- Purpose: the pin that holds a centrifuge's lid shut. It sits fast in a swinging steel lever and catches the lid's hook.
- Datum: the lever's front face. The lever is 2.66 mm thick, with a 4.1 mm hole. Behind it only 2.7 mm is free.
- In front, a 1.5 mm steel wall begins at 3.2 mm. Its slot is 11.5 mm long and 6.5 mm high. The slot's ends must stop the lever after 6.5 mm of travel.
- The hook is a 1.9 mm plate, from 6.4 to 8.3 mm. Room in front ends at 14 mm.
- Load: 150 N upward from the hook when someone pulls at the locked lid.
- Spills and ethanol can reach it.
- One per machine, 3,000 a year. It never needs to come out.

Slot and travel settle the diameter: 11.5 − 6.5 = 5 mm. The pin is 11.5 mm long, which carries it 3.2 mm past the hook, and its end is chamfered by 0.5 mm.

It is turned from stainless 304, which stands spills and is soft enough to rivet. A 4 mm shank passes through the lever and is set into a head 6 mm across and 1.2 mm high. That uses less than half of the room behind, where a standard M4 nut, 3.2 mm high, would not fit.

A 9 mm collar, 1.5 mm thick, bears on the lever's front and keeps the pin square; it ends 1.7 mm short of the wall. The hook pulls 7.35 mm from the lever. If the collar gave no help, the shank would see 150 × 7.35 / 6.28 = 175 MPa, still under the steel's yield of about 205. In front of the collar the full 5 mm sees 72 MPa.

The model, in build123d:

```python
"""Latch pin."""

from build123d import *

THICK = 2.66
LOCK_D = 5
PIN_L, PIN_COLLAR, TENON_D, RIVET_HEAD = 11.5, (9, 1.5), 4, (6, 1.2)
UP = (Align.CENTER, Align.CENTER, Align.MIN)


def outline(corners):
    """A face from corners (x, y) or (x, y, radius)."""
    with BuildSketch() as sketch:
        Polygon(*[c[:2] for c in corners], align=None)
        for x, y, radius in (c for c in corners if len(c) > 2 and c[2]):
            fillet(sketch.vertices().sort_by_distance((x, y, 0))[0], radius)
    return sketch.sketch


def turned(corners):
    """A solid about z from corners (r, z) or (r, z, radius)."""
    with BuildPart() as body:
        with BuildSketch(Plane.XZ):
            add(outline(corners))
        revolve(axis=Axis.Z)
    return body.part


head = RIVET_HEAD

r, tail = LOCK_D / 2, -THICK - head[1]
with BuildPart() as pin:
    add(turned([(0, tail), (TENON_D / 2, tail), (TENON_D / 2, 0), (r, 0), (r, PIN_L - 0.5), (r - 0.5, PIN_L), (0, PIN_L)]))
    Cylinder(PIN_COLLAR[0] / 2, PIN_COLLAR[1], align=UP)
    with Locations((0, 0, tail)):
        Cylinder(head[0] / 2, head[1], align=UP)

result = pin.part
```
